One key at the top of a tall vending machine door has to work three hooks along its free edge. This part carries the turn from the lock to the hooks.

Heights are from the floor.
- The lock's socket is 8.1 mm square and open downwards, from z 1648 to 1664. An M4 set screw in its side presses at z 1656.
- Three hooks, 4 mm thick, with 8.3 mm square holes, at z 275, 985 and 1600. Each sits between two lugs with round holes of 11.8 mm, which take the pull.
- The door frame's lower rail has its top at z 239.
- A quarter turn, with up to 2 N m at the key. All three hooks must catch together.
- Inside the door, indoors, sometimes damp. 200 a year.

The hooks must turn with the key and still slide on in assembly, so a plain square bar does everything: it drives through its flats and needs no keys, pins or welds. It is 8 mm S235 bar, bright-drawn to h11 (7.91 to 8.00 mm) and sawn to length; hot-rolled bar can be 0.4 mm oversize and would enter neither socket nor hooks. A zinc coat of 8 µm a side protects it and still lets it into the 8.1 mm socket.

Twist decides whether the lowest hook follows. It hangs 1373 mm below the socket. If that hook took the full 2 N m, the bar would twist by 2000 × 1373 / (80 000 × 576) = 0.06 rad, about 3.4° of the 90° turn, at 19 MPa.

The bar runs from z 262 to 1663. It enters the socket by 15 mm, past the set screw that keeps it from dropping, and ends about 9 mm below the lowest lug, well clear of the rail. Over its corners it measures 11.3 mm, so it turns freely in the lugs.

CAD program (CadQuery, mm):

```python
"""Lock rod."""

import cadquery as cq

LOCK_ROD = 8
LOCK_ROD_Z = (262, 1663)


result = (
    cq.Workplane("XY")
    .workplane(offset=LOCK_ROD_Z[0])
    .rect(LOCK_ROD, LOCK_ROD)
    .extrude(LOCK_ROD_Z[1] - LOCK_ROD_Z[0])
)
```
